This cover closes the top of a UV cabinet over its electrical gear and carries the controls. From the middle of its lower front edge, its back is 513 mm behind, flush with the cabinet's back, end plates close it 367 mm to each side, gear and wires reach 85 mm up, and nothing may stand above 150 mm. The front takes two rocker switches that snap into 13 x 19.2 mm cut-outs in panels up to 1.7 mm thick, a 19 mm key switch with flats 16 mm apart, and a timer whose 33 x 65 mm nose comes through from behind and stands 11 mm proud; a clear door folds up over the lowest 40 mm, and two magnets behind the front at x = ±300 hold its steel brackets with 20 N in all. The brackets are 52 mm wide, and end in tabs that reach 52 mm up the slope, 14 to 18 mm in front of it. It is wiped with ethanol, and 600 a year are wanted.

The magnets decide the metal first: they must pull through the front, so it cannot be magnetic steel. I use 1.5 mm 5052, laser cut and folded from one sheet with three bends, then powder coated. With 0.07 mm of powder on each face the front is 1.64 mm thick, so the rockers still snap in.

The hood is 126 mm high, which leaves about 40 mm over the gear. Its front leans back 15 degrees, with the controls in a row 80 mm up the slope. The rockers' cut-outs begin at 70 mm, above the folded door. The timer's opening is 34 x 66 mm, half a millimetre clear all round. It begins at 47 mm, so the right-hand bracket's tab hangs in front of the nose's lower corner, about 5 mm clear of it. A 16 mm lip turned in along the lower front edge stiffens it where the door rests.

The part in OpenSCAD (millimetres):

```openscad
// Hood. Front, top and rear of the hood; the ends are welded on and dressed.

$fn = 96;
eps = 0.01;

HALF = 737 / 2;
DEPTH = 544;  // from the low front of the cabinet's base to the face of the chamber's rear wall
HEIGHT = 739;
AL = 1.5;
HOOD_Z = 613;
BACK_DEPTH = 32;
HOOD_Y = 63;
HOOD_LEAN = 15;
HOOD_R = 12;
HOOD_LIP = 16;
HOOD_H = HEIGHT - HOOD_Z;
HOOD_D = DEPTH + BACK_DEPTH - HOOD_Y;
HOOD_SECTION = [[0, 0], [HOOD_H * tan(HOOD_LEAN), HOOD_H], [HOOD_D, HOOD_H], [HOOD_D, 0]];
CONTROL_ROW = 80;
ROCKER_XS = [119.5, 149.5];
KEY_X = 188;
TIMER_X = 268;
ROCKER_CUT = [13, 19.2];
KEY_D = 19;
KEY_FLATS = 16;
TIMER_W = 33;
TIMER_H = 65;

// Unit normal to the right of the way from a to b
function side(a, b) = [b.y - a.y, a.x - b.x] / norm(b - a);

// Arc of a right-hand bend at p, between sides with normals a and b
function bend(p, a, b, radius, depth) =
    let (
        centre = p + (a + b) * radius / (1 + a * b),
        start = atan2(a.y, a.x),
        turn = acos(a * b),
        steps = ceil(turn * $fn / 360)
    )
    [for (i = [0 : steps])
        let (angle = start - turn * i / steps)
        centre - (radius - depth) * [cos(angle), sin(angle)]];

// One face of the sheet, at a depth below the points
function face(points, outer_radii, depth) =
    let (
        last = len(points) - 1,
        sides = [for (k = [0 : last - 1]) side(points[k], points[k + 1])]
    )
    [
        points[0] + depth * sides[0],
        for (k = [1 : last - 1])
            each bend(points[k], sides[k - 1], sides[k], outer_radii[k - 1], depth),
        points[last] + depth * sides[last - 1]
    ];

// Section of bent sheet: one face follows the points, and the metal lies to their right.
// All bends turn right.
module bent(points, t, outer_radii) {
    near = face(points, outer_radii, 0);
    far = face(points, outer_radii, t);
    polygon(concat(far, [for (i = [len(near) - 1 : -1 : 0]) near[i]]));
}

module double_d(play = 0) {
    intersection() {
        circle(d = KEY_D + play);
        square([KEY_FLATS + play, 2 * KEY_D], center = true);
    }
}

module control_cuts() {
    for (x = ROCKER_XS)
        translate([x, 0]) square(ROCKER_CUT, center = true);
    translate([KEY_X, 0]) double_d(0.5);
    translate([TIMER_X, 0])
        offset(r = 2) square([TIMER_W + 1 - 4, TIMER_H + 1 - 4], center = true);
}

module hood() {
    difference() {
        rotate([90, 0, 90])
            linear_extrude(height = 2 * (HALF - AL), center = true)
                bent(concat([[HOOD_LIP, 0]], HOOD_SECTION), AL, [2 * AL, HOOD_R, 2 * AL]);

        // on the hood
        rotate([90 - HOOD_LEAN, 0, 0])
            translate([0, CONTROL_ROW, -AL - eps])
                linear_extrude(height = AL + 2 * eps)
                    control_cuts();
    }
}

hood();
```
